- Carries launch and engine loads along a drone's left wall. Datum: y aft from the firewall, z up from the skid.
- Blocks bear on its inside, 178 mm from the centreline.
- Launch pins at z 68: M16 at y 500, M12 at y 762.
- M6 screws into the blocks (y, z): 486, 106; 514, 106; 500, 195; 762, 88.
- Firewall: three M5 at z 108, 140, 172, 13 mm inboard of the blocks' face.
- Three 9 mm frames at y 58, 424 and 783, with tabs from z 162 to 182.
- Silencer mounts, M6 (y, z): 448, 72; 448, 112; 698, 112.
- A 20 mm batten is bonded outside, centred on z 140.
- Front pin: 5.8 kN forward, 2.9 kN down. Aft pin: 2.9 kN up. Engine: 0.8 kN compression.
- 12 a year.

One folded sheet can reach every block, frame and screw on this list, so I make the beam as a channel in 1.5 mm 5052-H32, which bends without cracking at a 1.5 mm radius. It is 800 mm long and 160 mm high, with 11 mm flanges turned inboard. A 24 mm ear folded at the front meets the firewall and holds three clinch nuts.

The frames' tabs stand in slots, so the beam itself spaces the frames during bonding.

Windows save weight: five of 56 mm low down and ten of 36 mm above. They leave z 116 to 158 whole for the batten. Between the pins there are only three small ones. There the web carries 2.9 kN of shear over 124 mm net height: 2,900 / (124 x 1.5) = 16 MPa. Ahead, where two windows nearly line up, about 130 mm2 remain, and the engine's 0.8 kN gives 6 MPa.

The part in CadQuery (millimetres):

```python
"""Left side beam. Here y = 342 is the firewall's rear face, the brief's y = 0; x runs left from the centreline, z up from the skid."""

import cadquery as cq

BOND = 0.15  # glue line
PLY = 9
FIREWALL_Y, FIREWALL_T = 338, 4
TANK_FRAMES_Y = (400, 766)
FRAMES_Y = (1125, 1500, 1900, 2300)
BEAM_X, BEAM_T, BEAM_LIP = 178, 1.5, 11  # the web's inner face, its thickness and inner bend radius, the flanges' width
BEAM_Y, BEAM_Z, TAB_Z = (FIREWALL_Y + FIREWALL_T, FRAMES_Y[0] + PLY + 8), (46, 206), (162, 182)
EAR_W, EAR_Z, EAR_X, EAR_SCREWS_Z = 24, (96, 184), 165, (108, 140, 172)  # the flange that is screwed to the firewall
BEAM_WINDOWS = [*((56, y, 88) for y in range(448, 750, 68)), *((36, y, 176) for y in (*range(444, 750, 48), *range(930, 1100, 70)))]  # few between the launch pins
CLINCH = {5: (8.7, 2, 6.4), 6: (11, 4, 8.7), 8: (14.3, 5.5, 10.5)}  # self-clinching nuts: across, high, hole
HANGERS = {"Silencer hanger": (790, (112, 72)), "Silencer stay": (1040, (112,))}  # y, and z of the rubber buffers
ROOT = cq.Vector(225, 712, 273)
SPAR_C = 130
MAIN_Y = ROOT.y + SPAR_C
LAUNCH_Z = 68
BLOCK_SCREWS = [(-14, 106), (14, 106)]
AFT_PIN_Y = 1104
AFT_SCREW_Z = 88
SPACER_BOLT_Z = 195

SILENCER_BUFFERS = [(y, z) for y, heights in HANGERS.values() for z in heights]
BEAM_SCREWS = [*((MAIN_Y + y, z) for y, z in (*BLOCK_SCREWS, (0, SPACER_BOLT_Z))), (AFT_PIN_Y, AFT_SCREW_Z)]


def beam_openings():
    """Holes in a side beam's web, in y and z."""
    pierced = [*BEAM_WINDOWS, *((p["thread"] + 0.5, p["y"], LAUNCH_Z) for p in LAUNCH_PINS.values()),
               *((6.4, y, z) for y, z in BEAM_SCREWS), *((CLINCH[6][2], y, z) for y, z in SILENCER_BUFFERS)]
    slots = [(y + PLY / 2, sum(TAB_Z) / 2) for y in (*TANK_FRAMES_Y, FRAMES_Y[0])]
    openings = cq.Workplane("YZ", origin=(BEAM_X + BEAM_T / 2, 0, 0))
    for d, y, z in pierced:
        openings = openings.moveTo(y, z).circle(d / 2)
    return (
        openings.pushPoints(slots)
        .rect(PLY + 2 * BOND, TAB_Z[1] - TAB_Z[0] + 2 * BOND)
        .extrude(BEAM_T, both=True)
    )


def make_side_beam():
    t, out = BEAM_T, BEAM_X + BEAM_T
    start = BEAM_Y[0] + 2 * t
    channel = (
        cq.Workplane("XY", origin=(out - BEAM_LIP, start, BEAM_Z[0]))
        .box(BEAM_LIP, BEAM_Y[1] - start, BEAM_Z[1] - BEAM_Z[0], centered=False)
        .edges("|Y and >X").fillet(2 * t)
        .faces("<X or <Y or >Y").shell(-t)
    )
    ear = (
        cq.Workplane("XY", origin=(0, 0, EAR_Z[0]))
        .moveTo(out - EAR_W, BEAM_Y[0])
        .lineTo(out - 2 * t, BEAM_Y[0])
        .tangentArcPoint((2 * t, 2 * t))
        .lineTo(out, start + 1)
        .lineTo(BEAM_X, start + 1)
        .lineTo(BEAM_X, start)
        .tangentArcPoint((-t, -t))
        .lineTo(out - EAR_W, BEAM_Y[0] + t)
        .close()
        .extrude(EAR_Z[1] - EAR_Z[0])
    )
    ear_holes = (
        cq.Workplane("XZ", origin=(0, BEAM_Y[0], 0))
        .pushPoints([(EAR_X, z) for z in EAR_SCREWS_Z])
        .circle(CLINCH[5][2] / 2)
        .extrude(BEAM_Y[0] - start)
    )
    return channel.union(ear).cut(beam_openings()).cut(ear_holes)


LAUNCH_PINS = {"Launch pin": dict(y=MAIN_Y, thread=16),
               "Aft launch pin": dict(y=AFT_PIN_Y, thread=12)}

result = make_side_beam()
```
